Behind each HEPA cell of an air shower, a partition must separate the blower's dirty pressure air from the clean plenum. x runs from the box's outer side toward the chamber, z from the lower deck.

- Decks at z 0 and 1049. The sides are 998.8 apart: an end wall, and the next bay's partition.
- The blower's outlet comes up through the lower deck from x 62 to 172. Its air must rise behind the cell.
- The cell's holder, 613.4 square with a 570 window, lies on your clean face at x 76, centred across the bay at z 564. A sealing bead 6 wide has to fit inside its window, on your face.
- Worst pressure is 750 Pa toward the clean side.
- A door buffer 40 across, outside the end wall, pushes 664 N on your edge at x 74, z 444.

No unfiltered air may pass the edges. Surfaces see isopropanol. Yearly need: 480.

The outlet reaches to x 172, but the holder wants its face at 76, so a straight partition would cut across the air stream. This one is cranked. It stands at x 180 at its foot, 8 beyond the outlet, and leans back between z 45 and 205 to x 75. That ends 52 below the holder.

It is 1.0 sheet of 304, laser cut, folded, and passivated after welding. Flanges of 20 all round give every edge a lap to weld and caulk, and stiffen the sheet against 750 Pa x 1.0 m x 1.05 m = 790 N.

The side flanges must break at the folds. At the upper one the sheet turns 33° toward them, and each would run 20 x tan 16.6° = 6 into the other, so they stop 7 short. If the sheet ended there in line with the roots of the flanges, unfiltered air would pass: each side would have slots 3 wide, 14 long at the upper fold, 6 at the lower and 3 at each deck. So in the breaks the sheet runs on to 0.5 from the side, parted from the flanges by slits 0.5 wide. These slits and the gaps that remain at the sides, 0.5 at the end wall and 1 between two partitions, are caulked with the flanges once the partition stands in its box.

The window is 558 square, which leaves the bead its 6 inside the holder's 570. The buffer presses in the plane of the sheet: 664 / (40 x 1.0) = 17 MPa. A sheet so thin buckles long before it is crushed. Between its edge and the holder it is 193 wide, and its plate stiffness is 200 000 x 1.0³ / (12 x 0.91) = 18 300 N mm. With hinged edges it buckles at 4π x 18 300 / 193 = 1190 N, 1.8 times the push.

The part in OpenSCAD (millimetres):

```openscad
// Filter seat. Parts a blower's air from the clean plenum; flanges all round lap onto the decks, the end wall and the other seat.

$fn = 96;
eps = 0.01;

DEPTH = 2000;
THIN = 1.0;
SKIN = 1.2;
LIP = 20;
CAULK_W = 6;
SEAT_Y = (DEPTH / 2 - SKIN) / 2;
LANDING = 80;
LOW_SEAM = 555;  // height over the floor of the lower seam between the wall panels
HIGH_SEAM = 1605;
FAN_DECK_Z = LOW_SEAM - LANDING / 2;
TOP_DECK_Z = HIGH_SEAM - LANDING / 2;
PLENUM_Z = FAN_DECK_Z + THIN;
PLENUM_H = TOP_DECK_Z - PLENUM_Z;
SEAT_X = 75;
SEAT_FOOT_X = 180;
SEAT_CRANK = [45, 205];  // the seat leans back between these heights over the fan deck
SEAT_NOTCHES = [[3, 7], [7, 3], [3, 3]];  // the side flanges of its three faces end so far from the bends
BREAK_GAP = 0.5;  // between those flanges the sheet runs out to so far from them and from the sides; caulked
NOZZLE_Z = (LOW_SEAM + HIGH_SEAM) / 2;
HEPA = 610;
HEPA_RIM = 20;
HOLDER_WINDOW = HEPA - 2 * HEPA_RIM;
SEAT_WINDOW = HOLDER_WINDOW - 2 * CAULK_W;  // leaves a step for the bead that seals the holder to its seat

function heading(a, b) = atan2(b.y - a.y, b.x - a.x);
function left(angle) = [-sin(angle), cos(angle)];

// Arc round the bend at corner b, on the face that lies d to the left of the line a, b, c.
function bend(a, b, c, t, d) =
    let (
        u = (b - a) / norm(b - a),
        v = (c - b) / norm(c - b),
        way = heading(a, b),
        turn = atan2(cross(u, v), u * v),
        r = turn > 0 ? 2 * t : t,
        setback = r * abs(tan(turn / 2)),
        reach = sign(turn) * r,
        centre = b - u * setback + left(way) * reach,
        n = ceil($fn / 6)
    )
    [for (k = [0 : n]) centre - left(way + turn * k / n) * (reach - d)];

// One face of a bent sheet, d to the left of the line through the points.
function sheet_face(points, t, d) =
    let (last = len(points) - 1)
    concat(
        [points[0] + left(heading(points[0], points[1])) * d],
        [for (i = [1 : last - 1]) each bend(points[i - 1], points[i], points[i + 1], t, d)],
        [points[last] + left(heading(points[last - 1], points[last])) * d]
    );

// Section of a bent sheet, from the sharp corners of one face. The metal lies to its left; the inside radii are one thickness.
module folded(points, t) {
    near = sheet_face(points, t, 0);
    far = sheet_face(points, t, t);
    polygon(concat(near, [for (i = [len(far) - 1 : -1 : 0]) far[i]]));
}

// A welding flange along a thin sheet's edge, its heel along z.
module edge_flange(length) {
    linear_extrude(length)
        folded([[-4 * THIN, 0], [0, 0], [0, LIP]], THIN);
}

// What is cut from the sheet's edge for such a flange, with a slit at each end.
module flange_room(length) {
    translate([-3 * THIN, -eps, -BREAK_GAP])
        cube([3 * THIN + eps, THIN + 2 * eps, length + 2 * BREAK_GAP]);
}

seat_line = [
    [SEAT_X, PLENUM_H],
    [SEAT_X, SEAT_CRANK[1]],
    [SEAT_FOOT_X, SEAT_CRANK[0]],
    [SEAT_FOOT_X, 0]
];

// The flanges along one side of the seat's three faces, or the room for them in the sheet.
module side_flanges(room = false) {
    for (i = [0 : len(SEAT_NOTCHES) - 1]) {
        a = seat_line[i];
        b = seat_line[i + 1];
        above = SEAT_NOTCHES[i][0];
        below = SEAT_NOTCHES[i][1];
        start = a + (b - a) / norm(b - a) * above;
        length = norm(b - a) - above - below;
        translate([start.x, start.y, -SEAT_Y])
            rotate([0, 90, heading(a, b)])
                if (room) flange_room(length); else edge_flange(length);
    }
}

module filter_window(side) {
    offset(r = 5) square(side - 2 * 5, center = true);
}

difference() {
    rotate([90, 0, 0]) {
        difference() {
            linear_extrude(2 * (SEAT_Y - BREAK_GAP), center = true)
                folded(concat([[SEAT_X + LIP, PLENUM_H]], seat_line, [[SEAT_FOOT_X + LIP, 0]]), THIN);
            side_flanges(room = true);
            mirror([0, 0, 1]) side_flanges(room = true);
        }
        side_flanges();
        mirror([0, 0, 1]) side_flanges();
    }
    translate([SEAT_X - eps, 0, NOZZLE_Z - PLENUM_Z])
        rotate([90, 0, 90])
            linear_extrude(THIN + 2 * eps)
                filter_window(SEAT_WINDOW);
}
```
